A toy quadcopter's propeller shaft turns in two of these plain bearings, 15.7 mm apart, at up to 12,600 rpm, and nobody will ever oil them. The journal is 1.5 mm across. Each bearing sits in a nylon housing, in a seat 4.51 mm across and 1.6 mm deep, and must neither turn nor creep out. The worse-placed one carries 0.5 N sideways from the gears. It also takes 0.25 N of propeller thrust from the plastic hub of a gear wheel, about 3.5 mm across, which waits 0.3 mm outside the housing's face and must not rub on the housing. Both positions take the same part, 800,000 a year.

With no oiling in service, the bearing has to bring its own: sintered bronze, filled with oil. Pressing powder also suits 800,000 a year, since bore, outside and flutes come from one stroke.

The bore is 1.58 mm, 0.08 mm over the journal before pressing in. At 1.7 mm long the pressure is 0.5 / (1.5 × 1.7) = 0.2 MPa and the speed 1.0 m/s. Their product, 0.2, is about a ninth of what such bronze usually allows.

It is 0.1 mm longer than its seat. The gear's hub therefore meets bronze and never the nylon.

The outside is 4.6 mm, 0.09 mm tight. Twelve shallow flutes, 0.1 mm deep, let the nylon flow in and lock it against turning. Both ends are chamfered, so it goes in either way round, and each chamfer ends in a 0.2 mm flat because a punch with a feather edge would chip.

CAD program (CadQuery, mm):

```python
"""Bush. Oil-filled bronze, with a straight knurl that the nylon seat flows into; each chamfer ends in a flat for the punch."""

import cadquery as cq

BUSH_D = 4.6
BUSH_BORE = 1.58
BUSH_LONG = 1.7


def flutes(d, z0, z1, count, deep, wide):
    """Round flutes along a pin: a straight knurl."""
    r = wide * wide / (8 * deep) + deep / 2
    return (
        cq.Workplane("XY", origin=(0, 0, z0))
        .polarArray(d / 2 - deep + r, 180 / count, 360, count)
        .circle(r)
        .extrude(z1 - z0)
    )


r, bore, c, flat = BUSH_D / 2, BUSH_BORE / 2, 0.15, 0.2
bush = (
    cq.Workplane("XZ")
    .polyline([
        (bore, 0),
        (r - flat - 2 * c, 0),
        (r - flat, c),
        (r, c),
        (r, BUSH_LONG - c),
        (r - flat, BUSH_LONG - c),
        (r - flat - 2 * c, BUSH_LONG),
        (bore, BUSH_LONG),
    ])
    .close()
    .revolve(360, (0, 0), (0, 1))
    .cut(flutes(BUSH_D, -1, BUSH_LONG + 1, 12, 0.1, 0.5))
)

result = bush
```
